A laser distance sensor must look into the vial that stands under the analyzer's probes. Hold it from the fixed sleeve that guides the lift column.

Datum: the sleeve's axis and top face, with y to the rear. The sleeve is 40 mm in diameter and free for 50 mm down from its top. The sensor is an 18 mm cylinder, 50 g with its plug, lying along y and reaching forward to y = -126. Its axis is at x = 31, 22 mm below the datum face, and the middle of its grip at y = -84. It must turn for aiming, then lock. The moving head comes down to 9 mm above the datum face, and beyond y = -108 it goes lower between x = -8 and 16. Someone may lean on the sensor with 50 N. Milk splashes; 60 a year.

Sleeve and sensor lie at right angles, so the arm is a collar, a flat beam and a hanging lug, milled in one piece from 6061 aluminium. That leaves no joint between collar and lug to shift the aim.

The collar is 48 mm across and 22 mm high, bored to 40.05 mm, with an M4 set screw at the rear. The beam is 24 mm wide and 10 mm thick. It ends flush with the sleeve's top, so the head still clears it by 9 mm, and it keeps to x = 19 and beyond and stops at y = -98, clear of the probes.

The lug is 8 mm thick with an 18.2 mm hole. The sensor turns in it, and an M4 screw from above locks it. With 50 N at the sensor's front end, even the full 126 mm lever gives 50 x 126 / 400 mm³ = 16 MPa in the beam. The arm is anodised black.

CAD program (build123d, mm):

```python
"""Sensor arm. The origin is on the sleeve's axis, 203 below its top face, the datum."""

import math
from build123d import *

UP, DOWN, RIGHT, LEFT, BACK, FRONT = (0, 0, 1), (0, 0, -1), (1, 0, 0), (-1, 0, 0), (0, 1, 0), (0, -1, 0)
TURN_TO = {UP: (0, 0, 0), DOWN: (180, 0, 0), RIGHT: (0, 90, 0), LEFT: (0, -90, 0), BACK: (-90, 0, 0), FRONT: (90, 0, 0)}
PITCH = {2: 0.4, 2.5: 0.45, 3: 0.5, 4: 0.7, 5: 0.8, 6: 1, 8: 1.25, 10: 1, 12: 1.5}  # M10 and M12 are fine threads
LEAD_IN = 0.5


def facing(point, way=UP, spin=0):
    """The place at point whose z axis looks along way."""
    return Pos(*point) * Rot(*TURN_TO[way]) * Rot(0, 0, spin)


SLEEVE_D = 40
SLEEVE_TOP = 203
COLLAR_D, COLLAR_Z, EYE_X, EYE_Z, EYE_Y, EYE_D = 48, 181, 31, 181, -84, 18


def block(x0, x1, y0, y1, z0, z1, r=0, mode=Mode.ADD):
    """A box between limits, its upright edges rounded by r."""
    with BuildSketch(Plane.XY.offset(z0)) as plan:
        with Locations(((x0 + x1) / 2, (y0 + y1) / 2)):
            RectangleRounded(x1 - x0, y1 - y0, r) if r else Rectangle(x1 - x0, y1 - y0)
    extrude(plan.sketch, z1 - z0, mode=mode)


def rod(d, length, at=(0, 0, 0), way=UP, mode=Mode.ADD):
    with Locations(facing(at, way)):
        Cylinder(d / 2, length, align=(Align.CENTER, Align.CENTER, Align.MIN), mode=mode)


def revolved(steps):
    """The solid about Z whose diameter follows the steps (d, z)."""
    points = [(0, steps[0][1])] * bool(steps[0][0]) + [(d / 2, z) for d, z in steps] + [(0, steps[-1][1])] * bool(steps[-1][0])
    return Solid.revolve(Face(Wire.make_polygon([(r, 0, z) for r, z in points])), 360, Axis.Z)


def bore(kind, d, depth, way, points, steps, **more):
    """Cuts a hole of the outline steps at each point; kind, d, depth and the rest only describe it."""
    cutter = revolved(steps)
    add([(Plane(point, z_dir=way).location * cutter) for point in points], mode=Mode.SUBTRACT)


def point_of(d):
    """The height of a 140 degree drill point."""
    return d / 2 * math.tan(math.radians(20))


def drill(d, depth, way, points, blind=False):
    bore("drill", d, depth, way, points, [(d, 0), (d, depth)] + [(0, depth + point_of(d))] * blind, blind=blind)


def seat(d, depth, way, points, blind=True, lead=LEAD_IN, flat=False):
    """A reamed or bored H7 seat with its lead-in; a small blind one ends in its drilled pilot, unless it is bored flat."""
    steps = [(d + 2 * lead, 0)] * bool(lead) + [(d, lead), (d, depth)]
    if blind and d <= 12 and not flat:
        steps += [(d - 0.2, depth), (d - 0.2, depth + 0.6), (0, depth + 0.6 + point_of(d - 0.2))]
    bore("seat", d, depth, way, points, steps, blind=blind, lead=lead, flat=flat)


def tap(m, depth, way, points, blind=False, flat=False):
    """A metric thread; a blind one is cut 1.5 pitches past the screw's depth, and drilled 2 pitches further, to a point or flat."""
    core = m - PITCH[m]
    depth += 1.5 * PITCH[m] * blind
    run_out = [(core, depth), (core, depth + 2 * PITCH[m]), (0, depth + 2 * PITCH[m] + point_of(core) * (not flat))]
    bore("tap", m, depth, way, points, [(m, 0), (m, depth)] + run_out * blind, blind=blind, flat=flat)


def outline(plane, points, radii):
    """A closed polygon with a radius, or 0, at each corner."""
    with BuildSketch(plane) as shape:
        with BuildLine():
            Polyline(*points, close=True)
        make_face()
        for point, r in zip(points, radii):
            if r:
                fillet(shape.vertices().sort_by_distance(Vector(point))[0], r)
    return shape.sketch


EYE_ARM = (EYE_X - 12, EYE_X + 12, -98)

under = EYE_Z + EYE_D / 2 + 3
with BuildPart() as arm:
    rod(COLLAR_D, under - COLLAR_Z, (0, 0, COLLAR_Z))
    x0, x1, y0 = EYE_ARM
    with BuildSketch(Plane.XY.offset(under)) as plan:
        add(outline(Plane.XY, [(x0, y0), (x1, y0), (x1, -12), (x0 - 5, 12), (x0, 0)], [4, 4, 10, 0, 0]))
        Circle(COLLAR_D / 2)
        fillet(plan.vertices().filter_by(lambda v: abs(math.hypot(v.X, v.Y) - COLLAR_D / 2) < 0.01 and v.X > 0), 6)
    extrude(amount=SLEEVE_TOP - under)
    block(x0, x1, EYE_Y - 4, EYE_Y + 4, EYE_Z - EYE_D / 2 - 3, under)
    seat(SLEEVE_D + 0.05, SLEEVE_TOP - COLLAR_Z, UP, [(0, 0, COLLAR_Z)], blind=False)
    drill(EYE_D + 0.2, 8, BACK, [(EYE_X, EYE_Y - 4, EYE_Z)])
    tap(4, 4.5, FRONT, [(0, COLLAR_D / 2, (COLLAR_Z + SLEEVE_TOP) / 2)])
    tap(4, SLEEVE_TOP - EYE_Z - EYE_D / 2 + 0.3, DOWN, [(EYE_X, EYE_Y, SLEEVE_TOP)])

result = arm.part
```
